Job: to close the gearing under a seed spreader's deck and guide the falling seed to the disc below. Origin: the disc's axis at the deck's underside; depths run downward.

The deck spans x −64 to 108 and y ±64, narrowing from x 44 to y ±42 at the front; corner radii are 40, 30 and 8 mm from back to front. It is 3 mm thick, with 3.4 mm holes at (−45, ±45) and (52, ±50).

Seed falls between radius 22 and 48. A turning gate lies at depth 0.4 to 3.4, with teeth out to radius 58.5. Its pinion, at x 75, reaches radius 19.5 and, with its screw, depth 7. Two screw heads hang at (96, ±26), 2 mm deep. The disc's vanes pass at depth 32.

Seed must not reach the teeth. Loads are light; expect grit, wet and knocks from stones. 20,000 a year.

A shallow tray with a hole in it does both jobs, moulded in PA6-GF30 against knocks and wear.

It follows the deck's outline and is 18 mm deep. That clears the pinion's screw by more than 8 mm and leaves 14 mm above the disc's vanes. Walls are 2.2 mm, and the lower edge is rounded to 2.5 mm.

Round the seed's path stands a collar. It rises to 0.6 mm under the gate, which keeps grains away from the teeth without rubbing. Its bore is 100 mm at the top, just outside the 96 mm ring of falling seed. It widens by 14° a side to 107 mm at the bottom, so nothing can lodge in it, and the same slope frees it from the tool.

Four 7 mm bosses stand under the deck's holes, with 2.4 mm pilots for tapping screws from above. The whole part draws in one direction.

Two 5 mm holes at (98, ±30) drain the floor, 8.8 mm below the pinion's screw. Without them, water that gets in would stand 11.8 mm deep, up to the collar's rim at depth 4, and cover that screw; grit would settle there too, where now the water can carry it out. The holes draw the same way as the rest.

The part in build123d (millimetres):

```python
"""Spreader base. Covers gate and pinion; its collar shrouds the falling seed.
z points up, and the deck's underside, where depths start, is at z = 96."""

import math
from collections import defaultdict
from build123d import *

BOTH = (1, -1)
DECK_Z = 96
BASE_Z = 78
DECK = [(-64, -64, 40), (44, -64, 30), (108, -42, 8), (108, 42, 8), (44, 64, 30), (-64, 64, 40)]
DECK_SCREWS = [(x, s * y) for x, y in ((-45, 45), (52, 50)) for s in BOTH]
DRAINS, DRAIN_D = [(98, s * 30) for s in BOTH], 5  # through the floor, so that no water stands up to the pinion's screw
GATE_Z = 92.6
COVE = 1.1
CUT = Mode.SUBTRACT
ACROSS = Plane((0, 0, 0), (1, 0, 0), (0, -1, 0))  # sketches in x and z; heights run toward -y


def sin(angle):
    return math.sin(math.radians(angle))


def tan(angle):
    return math.tan(math.radians(angle))


def outline(points, radius=0, inset=0):
    """A polygon with rounded corners (a third number is that corner's own radius), drawn inset inside its points."""
    corners = [Vector(p[0], p[1]) for p in points]
    sense = math.copysign(1, sum(a.cross(b).Z for a, b in zip(corners, corners[1:] + corners[:1])))
    arcs = []
    for k, corner in enumerate(corners):
        before, after = (corner - corners[k - 1]).normalized(), (corners[(k + 1) % len(corners)] - corner).normalized()
        turn = sense * math.atan2(before.cross(after).Z, before.dot(after))
        inward = Vector(0, 0, sense).cross(before + after).normalized()
        corner += inward * inset / math.cos(turn / 2)
        r = points[k][2] if len(points[k]) > 2 else radius
        r = max(r - inset * math.copysign(1, turn), 0.3) if r else 0
        run, rise = r * abs(math.tan(turn / 2)), math.copysign(r / math.cos(turn / 2) - r, turn)
        arcs.append((corner - before * run, corner + inward * rise, corner + after * run))
    edges = []
    for arc, following in zip(arcs, arcs[1:] + arcs[:1]):
        if (arc[0] - arc[2]).length > 1e-6:
            edges.append(Edge.make_three_point_arc(*arc))
        edges.append(Edge.make_line(arc[2], following[0]))
    return Face(Wire(edges))


def stack(sections, plane=Plane.XY, mode=Mode.ADD):
    """A ruled loft through (height, sketch) pairs."""
    loft([plane.offset(z) * sketch for z, sketch in sections], ruled=True, mode=mode)


def prism(points, radius, z0, z1, draft=0, plane=Plane.XY, mode=Mode.ADD, inset=0):
    """An outline extruded from z0 to z1, narrowing by the draft angle."""
    if draft:
        stack([(z0, outline(points, radius, inset)), (z1, outline(points, radius, inset + abs(z1 - z0) * tan(draft)))], plane, mode)
    else:
        extrude(plane.offset(z0) * outline(points, radius, inset), z1 - z0, dir=plane.z_dir, mode=mode)


def turned(profile, place=Location(), mode=Mode.ADD):
    """A profile of (radius, height) revolved about the z of place."""
    add(place * Solid.revolve(ACROSS * outline(profile), 360, Axis.Z), mode=mode)


def post(x, y, d, z0, z1, draft=0, plane=Plane.XY, mode=Mode.ADD):
    """A round boss or hole of diameter d at z0, narrowing toward z1."""
    turned([(0, z0), (d / 2, z0), (d / 2 - abs(z1 - z0) * tan(draft), z1), (0, z1)], Location(plane) * Pos(x, y), mode)


def coves(piece, radius=COVE, where=lambda middle: True):
    """Rounds a moulding's sharp inside corners, all or those whose middles are picked."""
    sides = defaultdict(list)
    for face in piece.faces():
        for edge in face.edges():
            sides[edge].append((face.normal_at(edge @ 0.5), edge % 0.5))
    hollow = [edge for edge, pair in sides.items() if pair[0][0].cross(pair[-1][0]).dot(pair[0][1]) < -sin(5)]
    fillet([edge for edge in hollow if where(edge @ 0.5)], radius)


with BuildPart() as base:
    prism(DECK, 0, DECK_Z, BASE_Z, 3)
    fillet(base.edges().group_by(Axis.Z)[0], 2.5)
    prism(DECK, 0, DECK_Z, BASE_Z + 2.2, 3, mode=CUT, inset=2.2)
    post(0, 0, 111, BASE_Z + 1, GATE_Z - 0.6, 14)
    post(0, 0, 107.5, BASE_Z - 1, DECK_Z, 14, mode=CUT)
    for x, y in DECK_SCREWS:
        post(x, y, 7, BASE_Z + 1, DECK_Z, 1)
    coves(base)
    for x, y in DECK_SCREWS:
        post(x, y, 2.4, DECK_Z, BASE_Z + 2.2, 0.5, mode=CUT)
    for x, y in DRAINS:
        post(x, y, DRAIN_D, BASE_Z + 3, BASE_Z - 1, 0.5, mode=CUT)

result = base.part
```
